This link keeps a robot's wrist level by joining two parallel pivots 1,100 mm apart. Each pivot is a 30 mm pin with two taper roller bearings, 30 × 55 × 17 mm (outer rings 13 mm wide), a 40 × 55 × 7 mm seal on the side of its support and, on the other side, a 47 mm lock nut whose socket is 55.4 mm wide, under an 82 mm cap with six M5 screws on a 68 mm circle. The supports stand on opposite sides at the two ends, 34 mm from the link's middle plane. Stay within 45 mm of the line between the pivots, as the arm passes close by. In work it carries 3 kN either way; a jog into the end stop can push with 39 kN. Needed: 300 a year.

Buckling decides the section. An I shape, 48 mm deep and 44 mm wide with a 12 mm web and 9 mm rims, buckles sideways at about 170 kN over 1,100 mm, against 39 kN. Direct stress is then about 34 MPa. Ductile iron in sand gives eyes and bar in one piece, where a welded rod would need straightening.

The eyes are 84 mm across and 60 mm wide, which leaves 4 mm to each support. Both are bored from two sides to a 6 mm land, which locates the outer rings. On the cap's side a 58 mm well, 15 mm deep, lets the nut's socket in. Since the supports change sides, so do the caps.

A length error tilts the load, so the eyes are held within 0.15 mm; over a long casting that needs firm clamping. Five bosses along the web have 9 mm holes, drilled first, to screw it to the machine's table.

CAD program (CadQuery, mm):

```python
"""Front rod. X runs along the link from one pivot to the other, Y along the pivots; the link's middle plane is y = 130."""

import math
import cadquery as cq

FOREARM_L = 1100
DRAFT = 1.5
STOCK = 3  # on the machined faces of castings
CAST_BREAK = 1
BREAK_RUN_OUT = 0.5  # how far such a chamfer is cut on past its edge
PRESS = 0.04  # a bearing's seat under its outer ring

# Two taper roller bearings 32006 back to back in each eye
OUTSIDE, CUP_W = 55, 13
WELL = 58  # the bore round the nut, which lets its socket in
CAP_CIRCLE, CAP_SCREWS = 68, 6

ROD_Y = (100, 160)  # the two faces of each eye
ROD_MID = sum(ROD_Y) / 2
EYE_R, ROD_T, ROD_WEB, ROD_RIM = 42, 44, 12, 9
EYE_SEATS = (29, 25)  # depth on the cap's side and on the seal's
FRONT_ROD_DEPTH, FRONT_ROD_BOSSES = 48, [85, 315, 550, 785, 1015]


def draft_loss(height):
    """How far a cast side has drawn in at that height from its widest section."""
    return height * math.tan(math.radians(DRAFT))


def disc(x, r, half):
    """A round boss, widest at the link's middle plane."""
    end_r = r - draft_loss(half)
    return (
        cq.Workplane("ZY", origin=(x, ROD_MID, 0))
        .polyline([(0, -half), (end_r, -half), (r, 0), (end_r, half), (0, half)])
        .close()
        .revolve(360, (0, 0, 0), (0, 1, 0))
    )


# The bar, with a channel in either side
bar_r = FRONT_ROD_DEPTH / 2
end_r = bar_r - draft_loss(ROD_T / 2)
body = (
    cq.Workplane("XZ", origin=(FOREARM_L / 2, ROD_MID + ROD_T / 2, 0))
    .slot2D(FOREARM_L + 2 * end_r, 2 * end_r)
    .workplane(offset=ROD_T / 2)
    .slot2D(FOREARM_L + 2 * bar_r, 2 * bar_r)
    .workplane(offset=ROD_T / 2)
    .slot2D(FOREARM_L + 2 * end_r, 2 * end_r)
    .loft(ruled=True)
    .faces("<Y or >Y")
    .edges()
    .fillet(3)
)

channel_l = FRONT_ROD_BOSSES[-1] - FRONT_ROD_BOSSES[0]
channel_h = ROD_Y[1] - ROD_MID - ROD_WEB / 2
channel_r = bar_r - ROD_RIM
floor_r = channel_r - draft_loss(channel_h)
channel = (
    cq.Workplane("XZ", origin=(FOREARM_L / 2, ROD_Y[1], 0))
    .slot2D(channel_l + 2 * channel_r, 2 * channel_r)
    .workplane(offset=channel_h)
    .slot2D(channel_l + 2 * floor_r, 2 * floor_r)
    .loft(ruled=True)
    .faces("<Y")
    .edges()
    .fillet(4)
)
body = body.cut(channel).cut(channel.mirror("XZ", (0, ROD_MID, 0)))

boss_half = ROD_T / 2 - 4
for x in FRONT_ROD_BOSSES:
    body = body.union(disc(x, 20, boss_half).faces("<Y or >Y").edges().fillet(2))

# The eyes, with a fillet where they meet the bar
for x, side in ((0, 1), (FOREARM_L, -1)):
    near, far = sorted((x + side * 28, x + side * 48))
    body = (
        body.union(disc(x, EYE_R, ROD_Y[1] - ROD_MID + STOCK))
        .edges(cq.selectors.BoxSelector((near, 104, -28), (far, 156, 28), boundingbox=True))
        .fillet(8)
    )

# Boss holes, countersunk at both ends
body = (
    body.copyWorkplane(cq.Workplane("ZX", origin=(0, ROD_MID + boss_half, 0)))
    .pushPoints([(0, x) for x in FRONT_ROD_BOSSES])
    .cskHole(9, 9 + 2 * CAST_BREAK, 90)
)
body = (
    body.copyWorkplane(cq.Workplane("XZ", origin=(0, ROD_MID - boss_half, 0)))
    .pushPoints([(x, 0) for x in FRONT_ROD_BOSSES])
    .cskHole(9, 9 + 2 * CAST_BREAK, 90)
)

# Both faces of an eye with their broken rims, the nut well, the bearing seats and the land between them
width = ROD_Y[1] - ROD_Y[0]
face_r = EYE_R - draft_loss(width / 2)
rise = STOCK + 0.5
rim_r = face_r + BREAK_RUN_OUT
rim_depth = CAST_BREAK + BREAK_RUN_OUT
well_r, seat_r, land_r = WELL / 2, (OUTSIDE - PRESS) / 2, (OUTSIDE - 6) / 2
well_depth = EYE_SEATS[0] - CUP_W - 1
eye_cuts = (
    cq.Workplane("XY", origin=(FOREARM_L, ROD_Y[1], 0))
    .polyline(
        [
            (0, rise),
            (rim_r + rim_depth + rise, rise),
            (rim_r, -rim_depth),
            (face_r - CAST_BREAK, 0),
            (well_r + 0.8, 0),
            (well_r, -0.8),
            (well_r, -well_depth),
            (seat_r + 0.4, -well_depth),
            (seat_r, -well_depth - 0.4),
            (seat_r, -EYE_SEATS[0]),
            (land_r, -EYE_SEATS[0]),
            (land_r, EYE_SEATS[1] - width),
            (seat_r, EYE_SEATS[1] - width),
            (seat_r, 0.8 - width),
            (seat_r + 0.8, -width),
            (face_r - CAST_BREAK, -width),
            (rim_r, rim_depth - width),
            (rim_r + rim_depth + rise, -width - rise),
            (0, -width - rise),
        ]
    )
    .close()
    .revolve(360, (0, 0, 0), (0, 1, 0))
)

# M5 cap screws, threaded 13 deep
tapped = (
    cq.Workplane("XZ")
    .polyline([(0, 0), (2.5, 0), (2.5, 13), (2.1, 13), (2.1, 15.4), (0, 15.4 + 0.6 * 2.1)])
    .close()
    .revolve(360, (0, 0, 0), (0, 1, 0))
    .val()
)
cap_screws = (
    cq.Workplane("XZ", origin=(FOREARM_L, ROD_Y[1], 0))
    .polarArray(CAP_CIRCLE / 2, 180 / CAP_SCREWS, 360, CAP_SCREWS)
    .eachpoint(lambda loc: tapped.moved(loc), True)
)

# The caps lie on opposite sides of the two eyes
middle = ((FOREARM_L / 2, ROD_MID, 0), (FOREARM_L / 2, ROD_MID, 1))
for cuts in (eye_cuts, cap_screws):
    body = body.cut(cuts).cut(cuts.rotate(*middle, 180))

result = body
```
